Needed: 20 a year of the fixed pivot on which a robot's caster swivels. It hangs under a plastic deck.

Heights are from the top of the upper bearing, up being plus.

- Two 6800 bearings (10 x 19 x 5 mm, inner ring 12.9 mm outside) sit at 0 to -5 and -17 to -22. A retaining collar with a 10.05 mm bore and a set screw follows, down to -36.
- The turning arm's top is at 0 and is 22 mm across.
- The stem meets the deck, or packing under it, at +6.
- The deck is HDPE with a 12 mm hole, 9.5 mm thick there, and can be reached from above. HDPE creeps, yet the joint must stay tight.
- Two 1.5 mm packings go below the deck at the rear caster and above it at the front one. One stem must suit both.
- Worst load: 200 N upward at the wheels, 40 mm off the stem's axis.
- Indoor use.

The load bends the stem with 200 x 40 = 8 N m. On the 10 mm shaft that is 8000 / 98 = 81 MPa, which stainless 420 carries easily. Steel also stands the pressed rings and the set screw's point.

It is turned from bar, with shaft, flange and spigot in one chucking so that they run true. The shaft is 10.008 mm, a light press for the bearings, and 37 mm long to pass the collar. A 12.6 mm shoulder meets only the upper inner ring and keeps the flange 2 mm above the turning arm.

The 32 mm flange spreads the moment to about 2.5 MPa on the HDPE. Above it, an 11.9 mm spigot rises 12.3 mm through deck and packings, which are 12.5 mm together wherever the packings lie. A washer under an M6 screw pinches the deck by 0.2 mm, then lands on steel, so creep can't slacken the joint. The M6 hole ends inside the flange, and the shaft stays solid.

The model, in CadQuery:

```python
"""Caster stem."""

import cadquery as cq

PITCH = {3: 0.5, 4: 0.7, 5: 0.8, 6: 1}
CHIP_ROOM = 3  # pitches of drilled hole under a blind thread
LEAD_IN = 0.5
TYRE_D = 152
AXLE_Z = TYRE_D / 2
BLOCK_ABOVE = 25
SEAT_TIGHT = 0.008
DECK_T = 10
DECK_Z = AXLE_Z + BLOCK_ABOVE
SPOT_DEEP = 0.5
DECK_PINCH = 0.2  # the spigot ends this far under its washer until the screw is tightened
DECK_GRIP = DECK_T - SPOT_DEEP - DECK_PINCH
STEM_D, STEM_L, SPIGOT_D, STEM_FLANGE_D, STEM_FLANGE_T, STEM_SHOULDER_D = 10, 37, 12, 32, 4, 12.6
STEM_TAP = 10.5
SHIM_T, SHIMS = 1.5, 2  # under the deck at the rear; the front stem has rings on top instead, so it stands high and the drive tyres stay loaded
SPIGOT_L = SHIMS * SHIM_T + DECK_GRIP
SWIVEL_Z = 92


def lathe_piece(outline):
    """A round piece along z from its half section of (radius, z)."""
    return cq.Workplane("XZ").polyline(outline).close().revolve(360, (0, 0), (0, 1))


def drilled_depth(d, thread_depth):
    return thread_depth + CHIP_ROOM * PITCH[d]


def tapped_hole(work, d, depth):
    """A blind metric thread over its tap drill."""
    return work.cboreHole(d - PITCH[d], d, depth, drilled_depth(d, depth))


STEM_TOP = DECK_Z - SHIMS * SHIM_T - SWIVEL_Z


def stem_outline():
    c, shaft, spigot = LEAD_IN, (STEM_D + SEAT_TIGHT) / 2, (SPIGOT_D - 0.1) / 2
    flange, shoulder, under, top = STEM_FLANGE_D / 2, STEM_SHOULDER_D / 2, STEM_TOP - STEM_FLANGE_T, STEM_TOP + SPIGOT_L
    return [(shaft - c, -STEM_L), (shaft, c - STEM_L), (shaft, 0), (shoulder, 0), (shoulder, 1), (shoulder + under - 1, under), (flange - c, under), (flange, under + c),
            (flange, STEM_TOP), (spigot, STEM_TOP), (spigot, top - c), (spigot - c, top)]


top = STEM_TOP + SPIGOT_L
blank = lathe_piece([(0, -STEM_L), *stem_outline(), (0, top)])
stem = tapped_hole(blank.faces(">Z").workplane(origin=(0, 0, top)), 6, STEM_TAP)

result = stem
```
